Two of these, one on each side, squeeze the bottom yoke of a transformer's core and anchor the rods that press its coils together. Measured from the yoke's centre, the yoke is 100 mm high and reaches 274 to each side, and its face with an insulating board on it lies 53 out; M12 cross studs pass at ±290 at mid-height, M10 tie rods stand at ±110 and 80 out, each pulling up with 2.7 kN at the level of the yoke's top, and M10 bolts at ±220 and 80 out hold the skids under the yoke's bottom level. The part works in oil of up to 115 °C, must stay within 102 out because of a locating pin, and should guide the core down a tank 700 long inside; 1,000 are needed a year.

The part needs a flat face against the yoke, a ledge at the top for the tie rods and one at the bottom for the skids. A channel gives all three from one blank, so it is laser-cut from 4 mm S235 and folded twice, with no press die. Primer protects it until it is under oil.

- **Height:** 100, so both flanges lie level with the yoke's faces.
- **Depth:** 45, which ends 98 out and passes the locating pin by 4 mm. The open side lets a spanner reach the nuts.
- **Length:** 686, leaving 7 mm at each end of the tank, so the clamp itself steers the core lengthwise as it is lowered.
- **Cross holes:** Ø13.5 at ±290. The studs pass 10 mm beyond the yoke's ends, so no hole weakens the iron.
- **Flange holes:** Ø11, at ±110 above and ±220 below, 27 from the back.

The holes are symmetrical about the middle, so one part serves front and rear, turned round.

CAD program (OpenSCAD, mm):

```openscad
// Lower clamp. Its back is y = 0, which lies 53 out from the yoke's centre; z = 0 is the yoke's mid-height, and the coils lie toward +z.

$fn = 96;

CLEARANCE = [[5, 5.5], [6, 6.6], [8, 9], [10, 11], [12, 13.5]];
TANK_L = 708;
RIM_T = 4;
INNER_L = TANK_L - 2 * RIM_T;
LIMB_PITCH = 220;
PACKETS = [[100, 45], [85, 69], [65, 88], [40, 102]];  // strip width and stack over it: four steps, 80 cm2 of iron
YOKE_H = PACKETS[0][0];
STACK = PACKETS[3][1];
BOARD_T = 2;
CLAMP_W = 45;
CLAMP_T = 4;
LOWER_CLAMP_L = INNER_L - 14;  // with the skids, it leads the active part down the tank to the pins' points
CLAMP_Y = STACK / 2 + BOARD_T;
FLANGE_HOLE_Y = CLAMP_Y + 27;
CROSS_X = 290;

TIE_HOLE = [LIMB_PITCH / 2, lookup(10, CLEARANCE), 1];  // x, diameter and flange: 1 faces the coils
LOWER_CLAMP_HOLES = [TIE_HOLE, [LIMB_PITCH, lookup(10, CLEARANCE), -1]];

z = (YOKE_H - CLAMP_T) / 2;
eps = 0.01;

// A block from x = start to x = end, h high, with its two corners at the start rounded.
module rounded_block(start, end, h, radius) {
    hull() {
        for (side = [-1, 1])
            translate([start + radius, side * (h / 2 - radius)])
                circle(radius);
        translate([start + radius, -h / 2])
            square([end - start - radius, h]);
    }
}

// The section of a channel in sheet t thick, with an inside radius at each bend.
module bent_section(w, h, t, radius) {
    difference() {
        rounded_block(0, w, h, radius + t);
        rounded_block(t, w + eps, h - 2 * t, radius);
    }
}

difference() {
    rotate([90, 0, 90])
        linear_extrude(height = LOWER_CLAMP_L, center = true)
            bent_section(CLAMP_W, YOKE_H, CLAMP_T, CLAMP_T);

    for (x = [-CROSS_X, CROSS_X])
        translate([x, CLAMP_T / 2, 0])
            rotate([90, 0, 0])
                cylinder(d = lookup(12, CLEARANCE), h = 2 * CLAMP_T, center = true);

    for (hole = LOWER_CLAMP_HOLES, side = [-1, 1])
        translate([side * hole[0], FLANGE_HOLE_Y - CLAMP_Y, hole[2] * z])
            cylinder(d = hole[1], h = 2 * CLAMP_T, center = true);
}
```
